The cable to a stacker's forks hangs in a loop beside the mast. It needs a smooth guide behind it so that it cannot sway into the machinery.

The cable is 7 mm thick. Its end on the carriage travels from 350 to 1,970 mm above the floor. The guide stands on the rear face of a steel bulkhead that ends at 1,311 mm; above that nothing supports it. On the guide's centre line, at 1,222 mm, the cable goes through the bulkhead in a grommet whose lip is 29.2 mm across and stands out 2 mm. M5 threads wait 11 mm to the truck's inner side of that line, at heights of 390, 760, 1,130 and 1,290 mm. The one at 1,130 also holds the cable's clip.

A fixed beam ends 28 mm from the line on the inner side, and a lid on the bulkhead's top edge 22 mm from it. An arm passes 25 mm from it on the outer. A 20 N push at the top may bend the guide by 10 mm. 400 a year.

The guide is long, straight and the same all the way, so stock extrusion cut on a saw is the obvious choice. I take a 40 x 20 x 2 mm channel in 6063-T6, open toward the cable. Its 40 mm fits between beam and arm with 8 and 5 mm to spare and clears the lid by 2 mm, and its side walls catch the swaying cable.

At 1,630 mm long and starting 340 mm above the floor, it covers the whole travel of the cable's end. The top 680 mm stand free above the last screw. The channel's flanges give it about 5,800 mm⁴, so 20 N at the top bend it by some 5 mm. A flat strip of the same thickness would simply fold over.

Four 5.5 mm holes meet the bulkhead's threads. Being off the centre line, they leave the middle to the cable. A 30 mm hole clears the grommet's lip.

With the forks down the moving cable lies across the lower sawn end, where a sharp edge would cut into its sheath. All edges of both ends are therefore rounded to 0.5 mm, and those of the holes are broken by 0.3 mm. The long edges come smooth from the die.

The model, in build123d:

```python
"""Cable trough.

z = 0 is its lower end, 340 mm above the floor; y = 0 lies on the bulkhead, and +x points to the truck's inner side.
"""

import math
from build123d import *

FORE = (1, 0, 0)
RIGHT = (0, -1, 0)
CLEAR = {3: 3.4, 4: 4.5, 5: 5.5, 6: 6.6, 8: 9, 10: 11, 16: 17}  # ISO 273, medium; M16 fine
P_CLIP = 11
TROUGH_Z = 340
TROUGH_L = 1630
TROUGH = (40, 20, 2)
TROUGH_HOLES = (390, 760, 1290, 1130)  # the last also holds the clip of the fork cable's loop
LOOP_Z = 1222
WALL_WAY = 28
DEBURR = 0.3  # edge break on the drilled holes
END_R = 0.5  # the cable lies across the lower sawn end


def outline(corners):
    """A face through corners (u, v), or (u, v, radius) where they are rounded."""
    points, ends = [Vector(c[:2]) for c in corners], []
    with BuildSketch() as face:
        with BuildLine():
            for before, p, after, c in zip(points[-1:] + points, points, points[1:] + points, corners):
                a, b, r = (before - p).normalized(), (after - p).normalized(), sum(c[2:])
                half = math.radians(a.get_angle(b)) / 2
                ends.append((p + a * r / math.tan(half), p + b * r / math.tan(half)))
                if r:
                    ThreePointArc(ends[-1][0], p + (a + b).normalized() * (r / math.sin(half) - r), ends[-1][1])
            for (_, start), (end, _) in zip(ends, ends[1:] + ends):
                Line(start, end)
        make_face()
    return face.sketch


def whole(half, axis=0):
    """Half an outline and its mirror image, with that coordinate reversed."""
    return half + [tuple(-v if k == axis else v for k, v in enumerate(c)) for c in reversed(half)]


def channel(w, h, t):
    """A channel's section, open toward +y."""
    return outline(whole([(w / 2, 0), (w / 2, h), (w / 2 - t, h), (w / 2 - t, t)]))


def pad(face, start, end, plane=Plane.XY, mode=Mode.ADD):
    """Extrudes a sketch between two heights over a plane."""
    extrude(plane.offset(start) * face, amount=end - start, dir=plane.z_dir, mode=mode)


def rod(d, start, end, points=((0, 0),), plane=Plane.XY, mode=Mode.ADD):
    """Round bosses between two heights over a plane."""
    with Locations(plane.offset((start + end) / 2)), Locations(*points):
        Cylinder(d / 2, end - start, mode=mode)


def bore(d, start, end, points=((0, 0),), plane=Plane.XY):
    rod(d, start, end, points, plane, Mode.SUBTRACT)


ACROSS = Plane((0, 0, 0), x_dir=FORE, z_dir=RIGHT)  # sketches in (x, z); heights run toward -y, the bulkhead's side

with BuildPart() as p:
    pad(channel(*TROUGH), 0, TROUGH_L)
    bore(CLEAR[5], -TROUGH[2], 0, [(P_CLIP, z - TROUGH_Z) for z in TROUGH_HOLES], ACROSS)
    bore(WALL_WAY + 2, -TROUGH[2], 0, [(0, LOOP_Z - TROUGH_Z)], ACROSS)
    chamfer(p.edges().filter_by(GeomType.CIRCLE), DEBURR)
    levels = p.edges().group_by(Axis.Z)
    fillet(levels[0] + levels[-1], END_R)  # both sawn ends

result = p.part
```
